This shaft carries torque from a central gearbox to a rack pinion at one side of a gantry bridge. At each end it sits in the clamp hub of a bellows coupling, with a 40 H7 bore 28 mm deep; the mouths of the two hubs face each other 1,026 mm apart on one axis. It turns at up to 300 rpm in both directions. Its usual peak is 64 N m, or 129 N m if the other side of the bridge carries nothing. The pinion's pitch radius is 31.8 mm, and the shaft's twist may shift the teeth by no more than 0.25 mm at 64 N m. The air holds oil mist, and 80 are needed a year.

Twist decides the section, not strength. A drawn tube of 41 x 4 mm has 58% of the torsional stiffness of a solid bar of that diameter at 35% of its weight. Over 1,082 mm, 64 N m turns it 64,000 x 1,082 / (80,000 x 161,000) = 0.0054 rad, which is 0.17 mm at the teeth.

The length is the 1,026 mm between the hubs plus 28 mm of grip at each end. Drawn tube is not round or close enough in size for an H7 clamp bore, so both ends are ground to 39.98 mm. The ground length is 32 mm, 4 mm more than the grip. That leaves a wall of 3.5 mm, where 129 N m gives only 19 MPa, so plain S235 is enough. The rest stays as drawn, and zinc protects it from rust.

The model, in CadQuery:

```python
"""Line shaft."""

import cadquery as cq

FIT = 0.04
PINION_AT = 40
GEARBOX_SHAFT = 110
X_RACK_X = 1390
COUPLING_LENGTH = 78
COUPLING_GRIP = 28
LINE_D = 41
LINE_WALL = 4
PINION_SHAFT_TAIL = 114
COUPLING_BORE, LINE_END_LENGTH = 40, COUPLING_GRIP + 4
LINE_END_D = COUPLING_BORE - FIT / 2
LINE_START = GEARBOX_SHAFT + COUPLING_LENGTH - 2 * COUPLING_GRIP
LINE_LENGTH = X_RACK_X - PINION_AT - PINION_SHAFT_TAIL - (COUPLING_LENGTH - 2 * COUPLING_GRIP) - LINE_START


def disc(d, z0, z1):
    return cq.Workplane("XY", origin=(0, 0, z0)).circle(d / 2).extrude(z1 - z0)


result = (
    disc(LINE_END_D, 0, LINE_LENGTH)
    .union(disc(LINE_D, LINE_END_LENGTH, LINE_LENGTH - LINE_END_LENGTH))
    .cut(disc(LINE_D - 2 * LINE_WALL, 0, LINE_LENGTH))
)
```
